The whole push of a lift's ball screw, 3.2 kN with a full tote and 6 kN at the drive's peak, ends in this cross piece, which bridges the rear ends of two roller tracks and is pressed away from them. Taking the screw's axis and the tracks' end faces as datum, each track has M6 threads 153 mm out, 13 below and 8 above the axis, and a 4 mm dowel 2.5 below; the bearing is 10 × 30 × 14.3, goes in from the tracks' side and has a lock nut behind it; a plate that keeps it in needs M5 threads 25 to each side, 9 above and below. There is room from 31 below to 37 above the axis and 27 mm behind the end faces; 100 a year.

This is a beam held at both ends and loaded in the middle, where the bearing's bore takes most of its height. At 6 kN the moment is 3 kN × 153 mm = 459 N m.

I mill it from 6061, 24 thick, and let it rise to 55 mm high at the bearing. Beside the bore that leaves about 183 MPa, against a yield of 276; a full tote gives 97. The bearing's seat is 14.3 deep and ends at a lip with a 25 mm opening, which takes the push and lets the lock nut through.

Toward the ends the moment fades, so the beam drops to 40 high and 14 thick. At that step it sees 69 N m and 53 MPa. The M6 heads are sunk, with 7.5 mm under them. Bearing seat, dowel holes and seating face are cut in one set-up, so the dowels put the screw on its line.

The model, in FreeCAD:

```python
"""Thrust beam. The screw's axis runs along y at x = 0, z = 81, with z up; the tracks' end faces lie at y = 298, and the beam reaches from there to y = 322."""

import math
import FreeCAD as App
import Part
from FreeCAD import Vector


def tan(degrees):
    return math.tan(math.radians(degrees))


SIDES = (-1, 1)  # left and right
CLEAR = {3: 3.4, 4: 4.5, 5: 5.5, 6: 6.6}  # clearance holes, ISO 273
PITCH = {3: 0.5, 4: 0.7, 5: 0.8, 6: 1, 8: 1.25}
CORE = {3: 2.5, 4: 3.3, 5: 4.2, 6: 5, 8: 6.8}
LEAD_IN = 0.4
WALL_X = 163
LOW_Z = 81
TRACK_X = 143  # inner face of the tracks
TRACK_Z1 = 98
TRACK_END = 298
BLOCK_MID = (TRACK_X + WALL_X) / 2
END_SCREW_ZS = (68, 89)
DOWEL_D = 4
DOWEL_Z = sum(END_SCREW_ZS) / 2
THRUST_D, THRUST_W, THRUST_LIP = 30, 14.3, 25  # bearing 3200
THRUST_X, THRUST_STEP, THRUST_CROWN, THRUST_T, THRUST_END_T, THRUST_Z0, THRUST_Z1 = 161, 130, 30, 24, 14, 58, 113
THRUST_SCREWS = [(x, z) for x in (-25, 25) for z in (-9, 9)]


def holes(y, points, d, depth, way=1):
    """Cutters for round holes at points (x, z) that go from y along `way`."""
    return [Part.makeCylinder(d / 2, depth, Vector(x, y, z), Vector(0, way, 0)) for x, z in points]


def tapped(y, points, m, thread):
    """Cutters for blind tapped holes: the thread at its major diameter, then the core hole and the drill's point."""
    core, deep = CORE[m] / 2, thread + 2 * PITCH[m]
    tips = [Part.makeCone(core, 0, core / tan(59), Vector(x, y + deep, z), Vector(0, 1, 0)) for x, z in points]
    return holes(y, points, m, thread) + holes(y, points, 2 * core, deep) + tips


def both(points):
    """The corners of a right half, from the bottom up, and their mirror images."""
    return [*points, *[(-p[0], *p[1:]) for p in reversed(points)]]


def edges_at(shape, points):
    """The edges whose centres lie at the given points."""
    return [e for e in shape.Edges if any(e.CenterOfMass.distanceToPoint(p) < 0.001 for p in points)]


BULKHEAD_BOLTS = [(s * BLOCK_MID, z) for s in SIDES for z in END_SCREW_ZS]

back, pad = TRACK_END + THRUST_T, TRACK_END + THRUST_END_T

# corners (x, z, radius)
corners = both([(THRUST_X, THRUST_Z0, 3), (THRUST_X, TRACK_Z1, 3), (THRUST_STEP, TRACK_Z1, 50), (THRUST_CROWN, THRUST_Z1, 50)])
profile = Part.makePolygon([Vector(x, TRACK_END, z) for x, z, r in corners + corners[:1]])
beam = Part.Face(profile).extrude(Vector(0, THRUST_T, 0))
for radius in (3, 50):
    middles = [Vector(x, (TRACK_END + back) / 2, z) for x, z, r in corners if r == radius]
    beam = beam.makeFillet(radius, edges_at(beam, middles))

for side in SIDES:  # the ends are thinner, where the moment fades
    x0 = min(side * THRUST_STEP, side * THRUST_X)
    beam = beam.cut(Part.makeBox(THRUST_X - THRUST_STEP, back - pad, THRUST_Z1 - THRUST_Z0, Vector(x0, pad, THRUST_Z0)))

beam = beam.cut(
    holes(TRACK_END, [(0, LOW_Z)], THRUST_LIP, THRUST_T)
    + holes(TRACK_END, BULKHEAD_BOLTS, CLEAR[6], THRUST_T)
    + holes(TRACK_END, [(s * BLOCK_MID, DOWEL_Z) for s in SIDES], DOWEL_D, THRUST_T)
)
beam = beam.cut(holes(TRACK_END, [(0, LOW_Z)], THRUST_D, THRUST_W))
beam = beam.cut(Part.makeCone(THRUST_D / 2 + LEAD_IN, THRUST_D / 2, LEAD_IN, Vector(0, TRACK_END, LOW_Z), Vector(0, 1, 0)))
beam = beam.cut(holes(pad, BULKHEAD_BOLTS, 11, 6.5, -1))
beam = beam.cut(tapped(TRACK_END, [(x, LOW_Z + z) for x, z in THRUST_SCREWS], 5, 13))

result = beam.removeSplitter()
Part.show(result)
```
